- The shin of a powered prosthetic leg: it joins the knee fork to a bracket above the ankle.
- Heights are below the knee axis, mm. Both neighbours have bores of 34.05 that can be pinched shut.
- Fork bore: from 84 up to a floor at 38. Bracket bore: from 240 to 328, where a plate's spigot enters 3 from below. That plate must always seat on the bracket.
- Cross bolts run side to side, in sleeves of 7.97: one at 50 in the fork, two at 264 and 305 in the bracket. They stop the shin from turning and set its length. Three exact holes would fight each other.
- Worst load: 4 kN from a drive up to 64 behind the shin's axis, so 256 N m fore and aft.
- As light as possible; dry, indoors.
- Two a year.

Bending governs, and a tube carries it at the least mass. A drawn 6061-T6 tube of 34 × 2.5 fits both bores as bought, if it is ordered as modular prosthetic tube, 34 h9: common drawn tube may be 0.1 over, and wouldn't enter. Its section modulus is 1,816 mm³, so 256 N m gives 141 MPa, and 4 kN over 247 mm² adds 16. The alloy yields near 240.

It is sawn and faced to 285 mm, from 39 to 324 below the knee. That leaves 1 mm to the fork's floor and 1 mm to the spigot, so the tube never holds the plate off its seat. Chamfers of 0.5 lead it into the bores.

The cross holes are drilled in a jig. Those at 50 and 305 are reamed to 8, so each end is placed by one sleeve with 0.03 of play. The hole at 264 is 8.5 and lets its sleeve pass freely. All three run side to side, where fore-and-aft bending stresses the wall least.

The model, in CadQuery:

```python
"""Pylon."""

import cadquery as cq

LEAD_IN = 0.5
SLEEVE_D = 8
SLEEVE_LOOSE, TUBE_GAP = 8.5, 1  # one sleeve at each end places the pylon: the third passes it loosely, and its ends stand clear of fork and cell plate
FORK_BOLT = -50
TUBE_D = 34
TUBE_WALL = 2.5
TUBE_TOP = -39
BRACKET_END = -328
BRACKET_BOLTS = (-264, -305)
UPPER_SPIGOT = 3
TUBE_END = BRACKET_END + UPPER_SPIGOT + TUBE_GAP

PYLON_HOLES = [(FORK_BOLT, SLEEVE_D), (BRACKET_BOLTS[0], SLEEVE_LOOSE), (BRACKET_BOLTS[1], SLEEVE_D)]  # z, diameter

r, inside = TUBE_D / 2, TUBE_D / 2 - TUBE_WALL
pylon = (
    cq.Workplane("XY", origin=(0, 0, TUBE_END))
    .circle(r)
    .extrude(TUBE_TOP - TUBE_END)
    .edges("%CIRCLE")
    .chamfer(LEAD_IN)
    .faces(">Z")
    .workplane()
    .hole(2 * inside)
)
for z, d in PYLON_HOLES:
    pylon = pylon.cut(cq.Workplane("XZ").center(0, z).circle(d / 2).extrude(r, both=True))

result = pylon
```
